- Hand lever that pulls a drone's folding arm joint tight, and stays shut in flight.
- Datum: the lever's pivot, a pin of 11.8 mm diameter along z. When shut, x points toward the joint and y toward the arm's tube.
- An M6 link runs from the pivot pin toward +x and pulls it with 3.4 kN against a hardened steel plate square to x. The plate has a 7 mm slot for the link.
- Open, the lever must give the link at least 1 mm of slack, over a lip that stands 1.6 mm above the plate at y = −10 to −8. It swings about 115°.
- Stop: the surface of the tube's sleeve, at x = −40, y = 22.
- A sprung 5 mm safety pin slides along z at x = −40, y = 10. Its tip rests on the +z side, 7 mm from the lever's mid-plane, and draws back 5 mm. It should engage by itself.
- Hand force: 150 N at most.
- Pesticide, grit, daily use.

A cam gives both the pull and the lock. Its radius is 13 mm and its centre lies 3 mm off the pivot, so opening it by 115° draws it back 3.7 mm from the plate. Over the lip that leaves about 2 mm, or 1.2 mm of slack once the spring washers have relaxed by 0.8 mm. Shut, it stands 10° past centre, and the link's pull holds it against its stop.

The cam rubs on the plate 16 mm from the pivot's axis, and the pin rubs at 6 mm, so friction of 0.15, greased, takes 3,400 N × 0.15 × 22 mm = 11.2 N·m. Just before centre, the cam's rise adds 3,400 N × 3 mm × sin 10° = 1.8 N·m. The handle ends 116 mm from the pivot and a palm presses about 20 mm short of its end, so at 96 mm that is 135 N. A handle 20 mm shorter would take 171 N, 21 N over the limit. Cam and pin must be kept greased: dry, friction of 0.3 would take about 250 N even with this handle.

The cam touches over 15 mm, beside the link's 7 mm slot. Contact pressure is about 780 MPa, which would dent soft stainless. Hence 420, hardened to 45 HRC. Cam, curved handle and heel would be slow to mill, so the lever is investment-cast, then reamed and slotted.

The heel rests on the sleeve. Its ramp pushes the safety pin back on closing, until the pin drops 4 mm into a 6 mm hole.

The part in build123d (millimetres):

```python
"""Latch lever."""

import math
from collections import namedtuple
from build123d import *

FLANGE_T = 7
SLEEVE_D = 59.6
LATCH_Y = -51
CATCH_T = 16
CAM_PLATE = (25, 19, 2)
TRUNNION_BORE = 12
CAM_R, CAM_THROW, CAM_PAST, LEVER_W, HANDLE_W, LINK_SLOT = 13, 3, 10, 22, 12, 7
TRUNNION_AT = CATCH_T + CAM_PLATE[2] + CAM_R + CAM_THROW * math.cos(math.radians(CAM_PAST))
HEEL_X = -40
HEEL_W = 11
SAFETY_Y = 10
Z = Vector(0, 0, 1)
PITCH = {3: 0.5, 4: 0.7, 5: 0.8, 6: 1, 8: 1.25, 10: 1.5, 16: 1.5}
Drilled = namedtuple("Drilled", "at along d depth kind", defaults=["plain"])  # kind: plain, reamed, tapped or blind (tapped)


def sin(angle):
    return math.sin(math.radians(angle))


def cos(angle):
    return math.cos(math.radians(angle))


def tan(angle):
    return math.tan(math.radians(angle))


def outline(points, plane=Plane.XY):
    """A closed sketch through (u, v) or (u, v, corner radius)."""
    if sum(a[0] * b[1] - a[1] * b[0] for a, b in zip(points, points[1:] + points[:1])) < 0:
        points = points[::-1]
    with BuildSketch(plane) as sketch:
        Polygon(*[p[:2] for p in points], align=None)
        for u, v, radius in (p for p in points if len(p) == 3):
            fillet(sketch.vertices().sort_by_distance((u, v, 0))[0], radius)
    return sketch.sketch


def drill(holes):
    tools = []
    for hole in holes:
        mouth = Plane(origin=hole.at, z_dir=hole.along)
        tools.append(Solid.make_cylinder(hole.d / 2, hole.depth, mouth))
        if hole.kind == "blind":
            tools.append(Solid.make_cylinder((hole.d - PITCH[hole.d]) / 2, 3 * PITCH[hole.d], mouth.offset(hole.depth)))
    add(tools, mode=Mode.SUBTRACT)


SAFETY_AT = (LATCH_Y + SAFETY_Y, TRUNNION_AT - HEEL_X)  # y from the tube's axis, and the distance from the joint's face


def latch_lever_casting():
    """Shut, the cam stands past centre and the heel rests on the tube's sleeve; the heel's ramp lifts the safety pin, which drops into its hole."""
    heel = -LATCH_Y - SLEEVE_D / 2 + (SAFETY_AT[1] - HEEL_W / 2 - FLANGE_T) * tan(0.75)
    with BuildPart() as part:
        with BuildSketch():
            with Locations((CAM_THROW * cos(CAM_PAST), -CAM_THROW * sin(CAM_PAST))):
                Circle(CAM_R)
            add(outline([(0, -12), (-15, -6.8, 2), (-15, 4, 2), (0, 11)]))
        extrude(amount=LEVER_W / 2, both=True)
        extrude(outline([(-12, -7), (-30, 0, 30), (-92, 4, 20), (-115, -1, 1.4), (-116, 2.4, 1.4), (-92, 7.6, 20), (-30, 4.6), (-12, 3)]), HANDLE_W / 2, both=True)
        ramp = [(3, -HANDLE_W / 2), (heel, -HANDLE_W / 2), (heel, HANDLE_W / 2), (SAFETY_Y + 4.6, LEVER_W / 2), (3, LEVER_W / 2)]
        extrude(outline(ramp, Plane.YZ.offset(HEEL_X)), HEEL_W / 2, both=True)
    return part.part


LEVER_HOLES = [Drilled((0, 0, LEVER_W / 2), -Z, TRUNNION_BORE, LEVER_W, "reamed"), Drilled((HEEL_X, SAFETY_Y, LEVER_W / 2), -Z, 6, LEVER_W)]
LEVER_SLOT_X = -9

with BuildPart() as part:
    add(latch_lever_casting())
    with Locations((LEVER_SLOT_X, 0, 0)):
        Box(30, 40, LINK_SLOT, align=(Align.MIN, Align.CENTER, Align.CENTER), mode=Mode.SUBTRACT)
    drill(LEVER_HOLES)

result = part.part
```
